A battery robot that washes solar panels keeps its electronics in a sealed box. We need the box's rear wall, 200 a year.

Datum: the wall's middle, and down from the lid's underside (mm).

- It stands between side walls whose inner faces are 314 apart. The lid sits on its top edge.
- The floor's underside is 134 down and its edge must be covered; stay above 145.
- 2 mm frames behind it have 4.1 holes at ±116 and ±145, both 14 and 121 down. The middle frame also has holes to match the catch plates', and a window behind the breather, 130 wide, from 10 to 115 down.
- Two lid latches hook onto catch plates outside. Their 4.1 holes are at ±78.5 and ±93.5, 14 down. Each plate is pulled up with as much as 300 N.
- A breather with an M12 x 1.5 stem, 10 long, and a 5 mm nut behind seals on the wall at (0, 90).
- It meets spray from wash water, and sun.

Two things set this wall: the latches' pull, and a flat face on which the breather can seal.

It is 3 mm phenolic laminate, routed to 313.5 x 135 and drilled. At the full 314 mm it would have no clearance between the side walls: a sheet cut slightly over size would hold them off their frames. The 313.5 mm leaves 0.25 mm a side for sealant. The sheet is flat and smooth as supplied, and doesn't corrode under spray. Each catch plate shares 300 N between two rivets, so a hole sees 150 / (4.1 × 3) = 12 MPa, which the laminate bears easily. The same rivets also pass through the frame behind.

The breather's hole is 12.2 mm, a free fit for the M12 stem. Of the stem's 10 mm, the wall takes 3 and the nut 5, so the nut gets its full thread.

The lower edge ends 135 mm down, 1 mm past the floor. All holes are plain and square to the sheet, so the wall needs no second setting.

The part in CadQuery (millimetres):

```python
"""Rear wall, seen from outside: x from its middle, y up with the lid's underside at 175, z outward from its inner face."""

import cadquery as cq


def both(*values):
    return sorted({s * v for v in values for s in (-1, 1)})


RIVET_HOLE = 4.1
BOX_W = 320
LID_Z = 178
PANEL = 3
BOX_Z = 40
PANEL_GAP = 0.5  # both sides together, for sealant at the side walls
WALL_Y = BOX_W / 2
WALL_TOP = LID_Z - PANEL  # the lid seats on the walls and laps their edges
ROOM_Y = WALL_Y - PANEL
RIVET_TOP, RIVET_LOW = 161, 54
END_RIVETS = [(y, z) for y in both(116, 145) for z in (RIVET_TOP, RIVET_LOW)]
LATCH_Y = 86
KEEPER_PITCH = 15
KEEPER_RIVETS = [(y + dy, RIVET_TOP) for y in both(LATCH_Y) for dy in both(KEEPER_PITCH / 2)]
VENT_Z = 85
VENT_THREAD = (12, 1.5)


def end_panel():
    return (
        cq.Workplane("XY")
        .center(0, (BOX_Z + WALL_TOP) / 2)
        .rect(2 * ROOM_Y - PANEL_GAP, WALL_TOP - BOX_Z)
        .extrude(PANEL)
        .cut(
            cq.Workplane("XY")
            .pushPoints(END_RIVETS + KEEPER_RIVETS)
            .circle(RIVET_HOLE / 2)
            .extrude(PANEL)
        )
    )


vent = cq.Workplane("XY").center(0, VENT_Z).circle((VENT_THREAD[0] + 0.2) / 2).extrude(PANEL)

result = end_panel().cut(vent)
```
